- Drives the toothed belt on the motors of a robot's two largest joints.
- Belt: HTD, 5 mm pitch, 12 mm wide, 1.7 mm thick outside the teeth. The driven pulley has 42 teeth and a flange on the side away from the motor only.
- Speed: the motor's 7,000 rpm must become 5,000 rpm.
- Torque: up to 4.5 N m, reversing all the time.
- Motor shaft: 14 mm, reaching 28.5 mm from the motor's face, with a 5 mm key that stands 2 mm out of it and runs from 7.1 to 27.5 mm from that face.
- Measured from the motor's face, the teeth must end at 21.5 mm on one joint and at 28.5 mm on the other. In both cases a plate fills the first 5 mm.
- It must come off with hand tools.
- 400 a year, two per arm.

The speeds fix the teeth: 42 × 5,000 / 7,000 = 30. That makes the pulley 46.6 mm over its tips, and the belt pulls with 4,500 / 23.9 = 188 N.

The teeth are 14 mm long for a 12 mm belt, which leaves it some side play. One flange, 52 mm across and 1.5 mm thick, sits on the motor's side. With the driven pulley's flange on the other side, the belt is held both ways and can still be slipped off. The total of 15.5 mm leaves 1 mm to the plate in the tighter place.

The key takes the reversing torque. It is loaded with 4,500 / 7 = 643 N over about 14 × 2 mm, or 23 MPa, which 6061-T6 bears. An M4 set screw enters through a tooth groove and presses on the key, so it doesn't mark the shaft.

Aluminium also keeps the inertia on the fast shaft low. The blank is turned, broached and grooved, then anodised against wear.

CAD program (FreeCAD, mm):

```python
"""Pulley 30."""

import math
import FreeCAD as App
import Part
from FreeCAD import Vector

# HTD 5M belt
pitch, face, back, line = 5, 14, 1.7, 0.57
flange, deep, root, flare, tip = 1.5, 2.2, 1.6, 6, 0.5

teeth, bore = 30, 14
key_width, key_deep = 5, 2.3  # width, depth of the hub's keyway; DIN 6885
thread = 4
TOPPING = 0.2  # a blank is so much larger than its teeth

tip_r = round(teeth * pitch / math.tau - line, 2)
top = flange + face


def polar(r, angle):
    return Vector(r * math.cos(math.radians(angle)), r * math.sin(math.radians(angle)), 0)


def pulley_profile(size=0.3):
    """The blank; z = 0 is the back of the flange. The two pulleys of a belt face opposite ways, so their flanges guide it on both sides."""
    blank_r, rim, bore_r = tip_r + TOPPING, math.ceil(tip_r + back + 0.8), bore / 2
    return [
        (bore_r, size), (bore_r + size, 0),
        (rim - size, 0), (rim, size),
        (rim, flange - size), (rim - size, flange),
        (blank_r, flange),
        (blank_r, top - size), (blank_r - size, top),
        (bore_r + size, top), (bore_r, top - size),
    ]


def groove():
    """One pitch of the teeth about the x axis, anticlockwise: arcs of three points and straight flanks of two."""
    along, into = polar(1, flare), polar(1, flare + 90)
    root_centre = Vector(tip_r - deep + root, 0, 0)
    start = root_centre + into * (root + tip)
    reach = start.dot(along)
    centre = start + along * (math.sqrt(reach ** 2 - start.Length ** 2 + (tip_r - tip) ** 2) - reach)  # of the tip's rounding
    outward = centre * (1 / centre.Length)
    flank, crest = centre - into * tip, outward * tip_r
    half = [
        [root_centre + into * root, flank],
        [flank, centre + (outward - into).normalize() * tip, crest],
    ]
    other = [[Vector(v.x, -v.y, 0) for v in run[::-1]] for run in half[::-1]]
    next_crest = App.Rotation(Vector(0, 0, 1), 360 / teeth).multVec(other[0][0])
    return [
        *other,
        [other[-1][-1], Vector(tip_r - deep, 0, 0), half[0][0]],
        *half,
        [crest, polar(tip_r, 180 / teeth), next_crest],
    ]


points = [Vector(r, 0, z) for r, z in pulley_profile()]
part = Part.Face(Part.makePolygon(points + points[:1])).revolve(Vector(0, 0, 0), Vector(0, 0, 1), 360)

# teeth
edges = []
for k in range(teeth):
    turn = App.Rotation(Vector(0, 0, 1), 360 * k / teeth)
    for run in groove():
        spots = [turn.multVec(v) for v in run]
        edges.append(Part.makeLine(*spots) if len(spots) == 2 else Part.Arc(*spots).toShape())
toothed = Part.Face(Part.Wire(edges)).extrude(Vector(0, 0, face))
toothed.translate(Vector(0, 0, flange))
waste = Part.makeCylinder(tip_r + 2 * TOPPING, face, Vector(0, 0, flange)).cut(toothed)
part = part.cut(waste)

# keyway
part = part.cut(Part.makeBox(bore / 2 + key_deep, key_width, 60, Vector(0, -key_width / 2, -30)))

# set screw thread
middle = (flange + top) / 2
part = part.cut(Part.makeCylinder(thread / 2, tip_r + 1, Vector(0, 0, middle), Vector(1, 0, 0)))

result = part.removeSplitter()
Part.show(result)
```
